A diesel tank on a drilling rig needs a connection for its fuel lines, one to the engine and one back; that makes 40 a year. The connection sits permanently in the tank's upright 4 mm mild steel wall, in a 30.3 mm round hole. Outside it must offer a male G1/2 thread (ISO 228). A ball valve with 13 mm of thread screws on to one; on the other goes a hose end that seals on a 60 degree inner cone. The fuel hose has an 8 mm bore and there is no pressure beyond the fuel's own head, but the joint must stay tight through years of shaking and mud.

The wall is far too thin to tap, so the thread needs a body of its own, welded in. I turn it from S235 bar, which welds to the tank without fuss. The body is 30 mm across and stands 6 mm proud on either side of the 4 mm wall, so there is room for a fillet inside and out.

The G1/2 thread is 13 mm long, to fill the valve. It starts 10 mm from the wall, away from the weld's heat and spatter, behind a 4 mm relief of 17.6 mm diameter where the threading tool runs out. The bore is 12 mm, wider than the hose, so the port never throttles the flow. Its mouth opens by 1.5 mm in radius over 2.6 mm of depth, which is the 60 degree cone the hose end seals on. The whole piece is 33 mm long and comes off the lathe complete.

CAD program (CadQuery, mm):

```python
"""Fuel port. z = 0 is the outer face of the tank's wall, and z points out of the tank; in place this axis lies level."""

import cadquery as cq

G_HALF = (20.96, 1.814)

PORT_COLLAR = 6
PORT_RELIEF = 4
SHORT_THREAD = 13
body = 30
thread = G_HALF
bore = 12
length = SHORT_THREAD

r, root, b, end = thread[0] / 2, round(thread[0] / 2 - 0.9 * thread[1], 1), bore / 2, PORT_COLLAR + PORT_RELIEF + length

result = (
    cq.Workplane("XZ")
    .polyline([
        (b + 0.5, -10),
        (body / 2 - 1, -10),
        (body / 2, -9),
        (body / 2, PORT_COLLAR),
        (root, PORT_COLLAR),
        (root, PORT_COLLAR + PORT_RELIEF),
        (r, PORT_COLLAR + PORT_RELIEF),
        (r, end - 1.6),
        (r - 1.6, end),
        (b + 1.5, end),
        (b, end - 2.6),
        (b, -9.5),
    ])
    .close()
    .revolve(360, (0, 0, 0), (0, 1, 0))
)
```
